A steering tie rod, 191 mm between its eyes, is bolted with an M8 screw at each end to the flat face of a 6 mm steel lever, and its outer end rises 30 mm as the wheel moves. The rod end's ball is 12 mm wide with end faces 10.4 across; its housing is 22 across and 9 thick, and its shank, 12.5 thick, starts 9.5 mm from the screw's axis while the lever reaches 12 with the wheels straight and 18 at full lock. The rod must tilt freely with up to 1.7 kN along it at full lock, in road spray, and 400 of whatever stands between ball and lever are needed a year.

Bolted directly to the lever, the ball's centre would be 6 mm from its face, but the shank is 6.25 mm in radius. The two would touch even with the rod level. A 4 mm spacer leaves 3.75 mm under the shank. At full lock that allows about 11 degrees of tilt, and 30 mm of rise over 191 needs 9.

More height would bend the screw more, since the rod pulls 10 mm from the lever as it is. That moment of 17 N m needs about 8 kN of clamping to keep the joint closed, which puts 190 MPa on the spacer's 42 mm2. The full pull doubles that on one side, to 380 MPa, and annealed 303 yields at about 240. To keep the joint from sliding too, at a friction of 0.15, takes 11.3 kN, and brings that side to about 460 MPa. A spacer of 303 would be squashed, and the screw would lose its clamping. So it is made of 17-4PH stainless, aged to H1025, which yields at about 1000 MPa, over twice what that side bears. The joint is still to be tested at full lock.

Outside it is 11 mm, just enough to cover the ball's end face without getting in the way of the tilting housing. The bore is 8.2 mm. The bar is bought already aged, so the turned spacer needs no furnace. It cuts more slowly than 303, but needs no plating either.

CAD program (build123d, mm):

```python
"""Rod end spacer, of 17-4PH stainless aged to H1025; annealed 303 would yield."""

from build123d import *

SPACER_H = 4
CUT = Mode.SUBTRACT


def rounds(d, z0, z1, at=((0, 0),), plane=Plane.XY, mode=Mode.ADD, taper=0):
    """Round bosses from z0 to z1 above the plane."""
    with BuildSketch(plane.offset(z0)) as sketch:
        with Locations(*at):
            Circle(d / 2)
    extrude(sketch.sketch, amount=z1 - z0, taper=taper, mode=mode)


def holes(d, z0, z1, at=((0, 0),), plane=Plane.XY):
    rounds(d, z0, z1, at, plane, CUT)


d = 11
bore = 8.2
length = SPACER_H

with BuildPart() as part:
    rounds(d, 0, length)
    holes(bore, 0, length)

result = part.part
```
